Fixes a drone's motor and its controller to the end of an arm. Datum: the motor's vertical axis where it crosses the arm tube's centre; x outward.

- Arm: a carbon tube, 40 mm outside, ending at x 15.
- Motor: four M4 screws on a 32 × 54 mm pattern, 32 mm along x, drawn up from below. It stands on the controller's cover, 51 mm above the tube's centre; the cover's own seat is 25 mm above that centre.
- Controller: 126 × 42 mm, from x −78 to 48, lies on the same seat. Its cover, x −86 to 54, needs two more M4 screws at x −58, 27 mm to each side.
- Leads with plugs drop into the tube's line near x 32.
- A lamp closes the outer end, in a 40 mm bore.
- Underneath, an optional nozzle takes four M4 screws, 64 × 30 mm.
- Loads: 265 N upward, 11 N m of motor torque.
- The motor must stay upright on the tube. 4,000 a year.

Deck, tube clamp and lugs keep one section over the whole length, so an extrusion gives nearly all of the shape. 6063-T6 extrudes well with thin walls. Each piece is sawn 140 mm long.

The ring is 3 mm thick round the tube. It holds 101 mm of it, from x −86 to 15, so the thrust acts within the gripped length. A 4 mm slit below and two M4 screws close it. A cross hole takes rivets into the tube, which keep the motor upright even if the clamp relaxes.

The deck is 66 mm wide and 6 mm thick. The motor's screws pass through it, and the cover's screws have threads in it. A 30 × 20 mm slot lets the leads and their plugs down in front of the tube's end.

The lugs end in a flat sole with four holes for the nozzle. Beyond x ±40 lugs and sole are milled away, to save mass. Tumbling removes burrs, and anodising resists the spray.

The part in OpenSCAD (millimetres):

```openscad
// Pod clamp.

$fn = 192;

TUBE_D = 40;
RIVET_HOLE = 4.1;
POD_RIVET = -72;
LUG_SLIT = 4;
POD_FROM = -86;
POD_TO = 54;
POD_W = 66;
CLAMP_D = 46;
DECK_Z = 25;
DECK = 6;
LUG_Z = -35;
LUG_HALF = 40;
LUG_W = 8;
LUG_SCREWS = [-26, 6];
LUG_SCREW_Z = -28;
SOLE_HALF = 20;  // the seat for a nozzle under the pod
SOLE_T = 3;
SOLE_HOLES = [32, 15];
POD_SCREW = [16, 27];
CASE_SCREW_X = -58;
LEAD_X = 32;

eps = 0.01;

function corners(p) = [[p.x, p.y], [-p.x, p.y], [-p.x, -p.y], [p.x, -p.y]];

POD_HOLES = corners(POD_SCREW);
CASE_HOLES = [[CASE_SCREW_X, POD_SCREW.y], [CASE_SCREW_X, -POD_SCREW.y]];
LEAD_SLOT = [30, 20];

module block(x0, x1, y0, y1, z0, z1) {
    translate([x0, y0, z0]) cube([x1 - x0, y1 - y0, z1 - z0]);
}

module oblong(x0, x1, y0, y1) {
    translate([x0, y0]) square([x1 - x0, y1 - y0]);
}

// Upright holes of diameter d, through the layer from z0 to z1.
module holes(places, d, z0, z1) {
    for (p = places)
        translate([p.x, p.y, z0 - eps]) cylinder(d = d, h = z1 - z0 + 2 * eps);
}

module clamp_section() {
    difference() {
        union() {
            circle(d = CLAMP_D);
            oblong(-POD_W / 2, POD_W / 2, DECK_Z - DECK, DECK_Z);
            oblong(-LUG_W, LUG_W, LUG_Z, 0);
            oblong(-SOLE_HALF, SOLE_HALF, LUG_Z, LUG_Z + SOLE_T);
        }
        circle(d = TUBE_D);
    }
}

module lead_slot() {
    hull()
        for (side = [-1, 1])
            translate([side * (LEAD_SLOT.x - LEAD_SLOT.y) / 2, 0]) circle(d = LEAD_SLOT.y);
}

module clamp() {
    difference() {
        translate([POD_FROM, 0, 0]) rotate([90, 0, 90])
            linear_extrude(POD_TO - POD_FROM) clamp_section();

        block(POD_FROM - eps, POD_TO + eps, -LUG_SLIT / 2, LUG_SLIT / 2, LUG_Z - eps, 0);

        for (x = [[POD_FROM - eps, -LUG_HALF], [LUG_HALF, POD_TO + eps]])
            block(x[0], x[1], -SOLE_HALF - eps, SOLE_HALF + eps, LUG_Z - 1, -CLAMP_D / 2 - 0.5);

        // the leads rise here
        translate([LEAD_X, 0, DECK_Z - 10]) linear_extrude(10 + eps) lead_slot();

        holes(POD_HOLES, 4.5, DECK_Z - DECK, DECK_Z);
        holes(CASE_HOLES, 4, DECK_Z - DECK, DECK_Z);

        for (x = LUG_SCREWS, screw = [[1, 4.5], [-1, 4]])
            translate([x, 0, LUG_SCREW_Z]) rotate([-90 * screw[0], 0, 0])
                cylinder(d = screw[1], h = 10);

        holes(corners(SOLE_HOLES), 4.5, LUG_Z, LUG_Z + SOLE_T);

        translate([POD_RIVET, 0, 0]) rotate([90, 0, 0])
            cylinder(d = RIVET_HOLE, h = 2 * CLAMP_D, center = true);
    }
}

clamp();
```
